The camera of a drone gimbal stands on a shelf, and this part hangs the shelf on the pitch motor. Distances count from the motor's axis.

- Motor: its rotor face has a boss 7.95 mm across and 3 mm high, and three M2 threads, 3 mm deep, on a 12 mm circle, one of them toward the shelf. The screws are M2 × 6 pan-heads.
- Shelf: 23 mm wide and 4 mm thick. Its end butts against the face away from the motor, with its camera side 21 mm from the axis. Two M2 threads, 17 mm apart, lie in mid-thickness.
- A fixed arm stands 3 mm behind the rotor face. Another part stands 33 mm from the axis and must be cleared through the whole swing.
- Load: 9 N on the shelf in a hard landing, 41.5 mm from its joint.
- Its weight must be balanced, so keep it light.
- Yearly need: 15,000.

Everything here lies in one plane, so the part is a fine-blanked 6061-T6 plate with its holes finished in one jig.

At 3 mm thick, an M2 × 6 screw enters the rotor by exactly the 3 mm it has, with no recess to mill. The landing bends the plate with 9 N × 43 mm. Its weakest section is the neck, 18 mm wide less two 3.5 mm slots: 11 × 3 mm, about 23 MPa. That is far below yield, so more thickness would only be weight to balance.

The bore is reamed to 8 mm to centre on the boss. The foot widens to 23 mm to back the shelf's whole end and runs 0.5 mm past its underside. Its far corners turn on a radius of 28 mm, 5 mm inside the limit. The shelf's screws go in from the motor side, where their 1.6 mm heads pass the fixed arm.

CAD program (CadQuery, mm):

```python
"""Shelf bracket."""

from math import cos, radians, sin
import cadquery as cq

M2_CLEAR = 2.2
FRAME_T, BRACKET_T = 4, 3
TUMBLED_EDGE = 0.2
BLEND_R, CORNER_R = 3.5, 1
SHORT_FOOT_L = 4.5
SLOT_W, SLOT_Y = 3.5, 4.25
JOINT_PITCH = 17  # between the two M2 screws into the shelf's end
JOINT_LIP = 0.5
BRACKET_HEAD_D, BRACKET_NECK, BRACKET_FLARE = 26, 18, 5
BRACKET_SLOT_FROM, BRACKET_SLOT_TO = 7.5, 19
SHELF_DROP = 21  # from the pitch axis to the camera's seat
SHELF_W = 23
BOSS_D = 8
FACE_CIRCLE = 12
SHELF_JOINT = SHELF_DROP + FRAME_T / 2
JOINT_Y = (-JOINT_PITCH / 2, JOINT_PITCH / 2)


def polar(radius, angle):
    return radius * cos(radians(angle)), radius * sin(radians(angle))


FACE_HOLES = [polar(FACE_CIRCLE / 2, 120 * k) for k in range(3)]


def break_edges(part, size=TUMBLED_EDGE):
    """Breaks the outlines of a plate's two faces."""
    bottom, top = part.faces("<Z").val(), part.faces(">Z").val()
    return part.newObject(bottom.outerWire().Edges() + top.outerWire().Edges()).chamfer(size)


def arm_plate(thickness, head_d, neck_w, foot_w, length, foot_l, flare_l, slot_from, slot_to, foot_r=CORNER_R):
    """A round head, a neck with two slots, and a flared foot."""
    side = [(0, neck_w / 2), (length - foot_l - flare_l, neck_w / 2), (length - foot_l, foot_w / 2), (length, foot_w / 2)]
    head = cq.Workplane("XY").circle(head_d / 2).extrude(thickness)
    plate = (
        cq.Workplane("XY")
        .polyline([(x, -y) for x, y in side] + side[::-1])
        .close()
        .extrude(thickness)
        .union(head)
        .edges("|Z and (not >X)")
        .fillet(BLEND_R)
    )
    if foot_r:
        plate = plate.edges("|Z and >X").fillet(foot_r)
    slots = (
        cq.Workplane("XY")
        .pushPoints([((slot_from + slot_to) / 2, y) for y in (-SLOT_Y, SLOT_Y)])
        .slot2D(slot_to - slot_from, SLOT_W)
        .extrude(thickness)
    )
    return plate.cut(slots)


thickness = BRACKET_T
joint_x = SHELF_JOINT

arm = arm_plate(
    thickness,
    BRACKET_HEAD_D,
    BRACKET_NECK,
    SHELF_W,
    SHELF_DROP + FRAME_T + JOINT_LIP,
    SHORT_FOOT_L,
    BRACKET_FLARE,
    BRACKET_SLOT_FROM,
    BRACKET_SLOT_TO,
)
arm = break_edges(arm)

boss_hole = cq.Workplane("XY").circle(BOSS_D / 2).extrude(thickness)
screw_holes = (
    cq.Workplane("XY")
    .pushPoints(FACE_HOLES + [(joint_x, y) for y in JOINT_Y])
    .circle(M2_CLEAR / 2)
    .extrude(thickness)
)

result = arm.cut(boss_hole).cut(screw_holes)
```
